At each end of a 75 kg site robot, people and a van's hoist need something to take hold of. Two upright lug plates stick out of the hull there, and this part joins them.

- The plates are 4.76 mm thick, with their inner faces 152 mm apart. Each has a 9 mm hole, and the two holes are in line.
- Load: 450 N upward, at worst all in the middle.
- It is gripped with gloves, used for lashing, and knocked against walls.
- Rain and mud; it must come off for repairs with ordinary tools.
- Two on each robot, 300 a year.

A hand decides the diameter here, not the load. A gloved hand closes easily on 20 mm, and 450 N in the middle of 152 mm gives 17.1 N m. Over a section modulus of 785 mm³ that is 22 MPa, less than a tenth of what 6061-T6 bears. A tube would save some grams but need plugs for its threads.

So it is solid bar, sawn and then faced to 152 mm, so that it fills the space between the plates and the bolts don't draw them inward. The 9 mm holes suit M8, and each end has an M8 thread 18 mm deep, drilled to 22 mm so that the tap has room. The bending is smallest at the ends, so the holes cost no useful strength. Both rims have a 0.5 mm chamfer. Black anodising keeps the weather off.

CAD program (CadQuery, mm):

```python
"""Grab bar."""

import math
import cadquery as cq


def tan(angle):
    return math.tan(math.radians(angle))


PITCH = {3: 0.5, 4: 0.7, 5: 0.8, 6: 1, 8: 1.25, 10: 1.5}
LEAD_IN = 0.5
LUG_X = 76
BAR_D, BAR_TAP_DEPTH, BAR_DRILL_DEPTH = 20, 18, 22

BAR_L = 2 * LUG_X


def tapped(d, thread, drilled):
    """Blind tapped hole that runs up from z = 0, with its drill's point."""
    core = round(d - PITCH[d] + 0.01, 1) / 2
    return (
        cq.Workplane("XZ")
        .polyline([(0, 0), (d / 2, 0), (d / 2, thread), (core, thread), (core, drilled), (0, drilled + core / tan(59))])
        .close()
        .revolve(360, (0, 0), (0, 1))
    )


hole = tapped(8, BAR_TAP_DEPTH, BAR_DRILL_DEPTH)

bar = (
    cq.Workplane("XY")
    .circle(BAR_D / 2)
    .extrude(BAR_L)
    .edges("%CIRCLE")
    .chamfer(LEAD_IN)
    .cut(hole)
    .cut(hole.mirror("XY", (0, 0, BAR_L / 2)))
)

result = bar
```
